The foot of a removable vacuum heater. Datum: its rear face, on the axis.

- Seats on a ring with a 22 mm bore, 9 mm long, inside a 49 mm tube. The ring also has through holes in line with the plate's: 8.5 mm across at the bushes, 2.5 mm at the rods. M3 screws reach in 6.5 mm at radius 15 mm, 50°, 160°, 255°.
- Carries three thin cylinders, bores 46.2, 45.2 and 44.2 mm, with rear ends at 2, 8 and 10 mm. M2 screws hold the largest, 3 mm from its end, at 75°, 195°, 315°.
- M2 rods, 5 mm engaged: radius 19.8 mm, 45°, 165°, 285°.
- Insulating bushes, 4 mm across, 5.5 mm deep from each face: radius 17.2 mm, 93°, 117°.
- On the axis: a 3 mm probe with a 5.5 × 2 mm collar and 2 mm forward travel, a spring 5 × 10 mm, and a 6 × 6 mm gland clamped from the side, reachable behind the ring.
- 1e-10 mbar; no trapped gas.
- 60 a year.

Everything here is set round one axis, so I turn the plate and its hub together from 316L and drill the rest.

The plate is 12 mm thick, which keeps the two 5.5 mm bushes apart. Its rim is 47.4 mm across. Steps of 46.1, 44.9 and 43.9 mm centre the cylinders, each with a 0.8 mm long lead-in. The largest cylinder fits closely because it is screwed on; the others have 0.3 mm of play.

A 12 mm hub runs 18 mm back, through the ring. Its 6.1 mm pocket is 20 mm deep: 6 for the gland, 10 for the spring, 2 for the collar and 2 for travel. The M3 clamping hole is 15 mm behind the plate, clear of the ring.

Every threaded hole is open at its far end. The three radial M2 holes vent into 4 mm pumping holes.

The model, in FreeCAD:

```python
"""Base plate."""

import FreeCAD as App
import Part
from FreeCAD import Vector
from math import cos, radians, sin

POWER_ANGLE = 105
STRUT_ANGLE = POWER_ANGLE + 180
TUBE_PLAY = 0.3
SHIELD_BORES = (46.2, 45.2, 44.2)
SHIELD_PLAYS = (0.1, TUBE_PLAY, TUBE_PLAY)
CAN_SCREW = 2
CAN_SCREW_H = 3
CAN_THREAD = 5
BASE_D, STEP_TOPS, STEP_LEAD = 47.4, (2, 8, 10, 12), (0.2, 0.8)  # the lead-in's width and length
PUMP_HOLE, PUMP_R, VENT_D = 4, 8.5, 1.6
BASE_SCREW = 3
BASE_SCREW_HOLE = 3.4
BASE_SCREW_R = 15
BASE_THREAD = 7
BASE_SCREW_ANGLES = (50, 160, 255)  # away from the three tubes behind the ring, for the key
BASE_STEPS = [bore - play for bore, play in zip(SHIELD_BORES, SHIELD_PLAYS)]
BASE_T = STEP_TOPS[-1]
WIRE_D = 0.7
WIRE_R = 17
RUNS = 24
ROD_D = 2
ROD_R = 19.8
ROD_THREAD = 5
ROD_ANGLES = [STRUT_ANGLE + a for a in (-120, 0, 120)]
CAN_SCREW_ANGLES = [a + 30 for a in ROD_ANGLES]
LEAD_D = 2
BUSH_HOLE = 4.2
LEAD_X, LEAD_Y = WIRE_R * cos(radians(180 / RUNS)), WIRE_R * sin(radians(180 / RUNS)) + (WIRE_D + LEAD_D) / 2
LEADS = [App.Rotation(Vector(0, 0, 1), POWER_ANGLE).multVec(Vector(LEAD_X, y, 0)) for y in (-LEAD_Y, LEAD_Y)]
PROBE_HOLE = 3.3
STOP_L = 2
PROBE_TRAVEL = 2
SPRING_L = 10
GLAND_L = 6
GLAND_HOLE = 6.1
HUB_D = 12
HUB_L = 18
SET_SCREW = 3
POCKET_L = GLAND_L + SPRING_L + STOP_L + PROBE_TRAVEL
UP = Vector(0, 0, 1)
DOWN = Vector(0, 0, -1)


def polar(r, *angles, z=0):
    return [Vector(r * cos(radians(a)), r * sin(radians(a)), z) for a in angles]


def base_steps():
    """The steps for the three thin cylinders as (r, z), from the rim forward, each with its lead-in."""
    wide, long = STEP_LEAD
    return [corner for d, foot, top in zip(BASE_STEPS, STEP_TOPS, STEP_TOPS[1:])
            for corner in ((d / 2, foot), (d / 2, top - long), (d / 2 - wide, top))]


def counterbore(point, direction, radius, depth, bore_radius, bore_depth):
    """A hole from point along the unit vector direction, its wide part begun 1 mm outside."""
    hole = Part.makeCylinder(radius, depth, point, direction)
    return hole.fuse(Part.makeCylinder(bore_radius, bore_depth + 1, point - direction, direction))


profile = [(0, 0), (BASE_D / 2, 0), (BASE_D / 2, STEP_TOPS[0]), *base_steps(), (0, BASE_T), (0, 0)]
plate = Part.Face(Part.makePolygon([Vector(r, 0, z) for r, z in profile])).revolve(Vector(0, 0, 0), UP, 360)
plate = plate.fuse(Part.makeCylinder(HUB_D / 2, HUB_L, Vector(0, 0, -HUB_L))).removeSplitter()

holes = [
    counterbore(Vector(0, 0, -HUB_L), UP, PROBE_HOLE / 2, HUB_L + BASE_T + 1, GLAND_HOLE / 2, POCKET_L),
    Part.makeCylinder(SET_SCREW / 2, HUB_D, Vector(0, 0, GLAND_L / 2 - HUB_L), Vector(1, 0, 0)),
]
for p in polar(ROD_R, *ROD_ANGLES, z=BASE_T):
    holes.append(counterbore(p, DOWN, VENT_D / 2, BASE_T + 1, ROD_D / 2, ROD_THREAD + 1))
for p in polar(BASE_SCREW_R, *BASE_SCREW_ANGLES, z=BASE_T):
    holes.append(counterbore(p, DOWN, BASE_SCREW / 2, BASE_T + 1, BASE_SCREW_HOLE / 2, BASE_T - BASE_THREAD))
for p in LEADS:
    holes.append(Part.makeCylinder(BUSH_HOLE / 2, BASE_T + 2, p + DOWN))
for p in polar(PUMP_R, *CAN_SCREW_ANGLES):
    holes.append(Part.makeCylinder(PUMP_HOLE / 2, BASE_T + 2, p + DOWN))
for p, inward in zip(polar(BASE_STEPS[0] / 2, *CAN_SCREW_ANGLES, z=STEP_TOPS[0] + CAN_SCREW_H),
                     polar(-1, *CAN_SCREW_ANGLES)):
    holes.append(counterbore(p, inward, VENT_D / 2, BASE_STEPS[0] / 2 - PUMP_R,
                             CAN_SCREW / 2, CAN_THREAD))  # vented into the pumping holes

for hole in holes:
    plate = plate.cut(hole)

result = plate
Part.show(result)
```
